A robot's 6 kg head turns on this part, and its cables pass through the middle. Datum: the top face of the upper bearing, up positive.
- Two ball bearings, 30 x 55 x 13 mm, lie at -13 to 0 and at -70.5 to -57.5. Their outer rings are held in a housing.
- Below them a 2 mm ring touches the lower bearing, and then comes a worm wheel with a 25 mm bore, down to -103. Its M5 set screw is at -84.
- On top the neck sits at 32 mm. It has a 56 mm centring recess, 3 mm deep, and four M4 screws on a 46 mm circle.
- A rubber V-ring for shafts of 36 to 38 mm seals from 8 to 15 mm.
- Four cables, three of 4 mm and one of 3 mm, pass through and twist by 170° each way.
- The drive gives up to 7 N m. 60 a year.

Cables and bearings set the sizes here, not strength. A 16 mm bore gives four thin cables room to twist, and still leaves 7 mm of wall under the bearings. At the 25 mm end, 7 N m makes less than 3 MPa of shear.

The part is turned from C45 bar, drilled through first. From below it steps up: 25 mm for the wheel, 30 for the bearings, 36 for the V-ring, and a 56 mm flange for the neck. The 36 mm step is also the shoulder that rests the head on the upper bearing.

The 25 mm end runs 0.5 mm into the lower bearing, so the ring below presses on the bearing and not on the shaft. The bearing seat is a slip fit, which lets the shaft drop in from above. A milled flat, 0.5 mm deep, stops the set screw from slipping round. The flange is 10 mm thick, for the four M4 threads. Zinc plating guards the steel.

CAD program (build123d, mm):

```python
"""Pan shaft. Heights are from the ground: the top face of the upper bearing, the brief's datum, lies at z = 1206."""

import math
from build123d import *

HEAD_FLOOR = 1238
COLLAR_Z = 1206.5
LEAD_IN = 0.5
SLIP = 0.015
TUBE = 30
CAGE_ZS = (155, 485)
RAIL_Z = CAGE_ZS[1] + TUBE
PLATE_T = 6
LEG_L = 296
FLOOR_TOP = RAIL_Z + TUBE / 2 + PLATE_T
SHELF_TOP = FLOOR_TOP + LEG_L + PLATE_T
MAST_TOP = SHELF_TOP + LEG_L + PLATE_T
MESH_Z = 26
GEAR_BORE = 25
GEAR_SCREW_Z = 12
RECESS = 0.5
PAN_BEARING = (30, 55, 13, 38)
NECK_PCD = 46
NECK_BORE = 16
PAN_FLANGE = 56
PAN_Z = MAST_TOP - PLATE_T
CUT = Mode.SUBTRACT


def polar(radius, degrees):
    return radius * math.cos(math.radians(degrees)), radius * math.sin(math.radians(degrees))


def bolt_circle(pcd, angles=(45, 135, 225, 315)):
    return [polar(pcd / 2, a) for a in angles]


def block(x0, x1, y0, y1, z0, z1, mode=Mode.ADD):
    add(Solid.make_box(x1 - x0, y1 - y0, z1 - z0, Plane((x0, y0, z0))), mode=mode)


def rod(d, z0, z1, at=((0, 0),), plane=Plane.XY, mode=Mode.ADD):
    """Cylinders square to the plane, from z0 to z1 above it."""
    add([Solid.make_cylinder(d / 2, z1 - z0, Plane(plane.location * Pos(x, y, z0))) for x, y in at], mode=mode)


def bore(d, z0, z1, at=((0, 0),), plane=Plane.XY):
    rod(d, z0, z1, at, plane, CUT)


def contour(start, *steps, inside=False):
    """Points (r, z) along steps (diameter, up to z), with a lead-in on each outer corner."""
    points, way = [], 1 if inside else -1
    for k, (d, end) in enumerate(steps):
        proud = [d > 0 and (not 0 <= j < len(steps) or way * (steps[j][0] - d) >= 2 * LEAD_IN) for j in (k - 1, k + 1)]
        points += [(d / 2 + way * LEAD_IN, start), (d / 2, start + LEAD_IN)] if proud[0] else [(d / 2, start)]
        points += [(d / 2, end - LEAD_IN), (d / 2 + way * LEAD_IN, end)] if proud[1] else [(d / 2, end)]
        start = end
    return [p for p, q in zip(points, [None, *points]) if p != q]


def turned(outside, inside=None):
    """A round piece about z; outside and inside are (start, (diameter, up to z), ...)."""
    skin_points = contour(*outside)
    core = contour(*inside, inside=True) if inside else [(0, skin_points[0][1]), (0, skin_points[-1][1])]
    with BuildPart() as round_piece:
        with BuildSketch(Plane.XZ):
            Polygon(*skin_points, *core[::-1], align=None)
        revolve(axis=Axis.Z)
    return round_piece.part


LOWER_BEARING_Z = PAN_Z + RECESS + 1
PAN_FOOT = PAN_Z - MESH_Z - 7
PAN_SHAFT = ((PAN_FOOT, (GEAR_BORE - 0.04, LOWER_BEARING_Z + 0.5), (PAN_BEARING[0] - SLIP, COLLAR_Z - RECESS), (36, HEAD_FLOOR - 10), (PAN_FLANGE - 0.06, HEAD_FLOOR)),
             (PAN_FOOT, (NECK_BORE, HEAD_FLOOR)))
SCREW_FLAT, SCREW_FLAT_W = GEAR_BORE / 2 - 0.5, 10


def screw_flat(z):
    block(-10, 10, -20, -SCREW_FLAT, z - SCREW_FLAT_W / 2, z + SCREW_FLAT_W / 2, CUT)


with BuildPart() as shaft:
    add(turned(*PAN_SHAFT))
    screw_flat(PAN_Z - GEAR_SCREW_Z)
    bore(4, HEAD_FLOOR - 10, HEAD_FLOOR, bolt_circle(NECK_PCD))

result = shaft.part
```
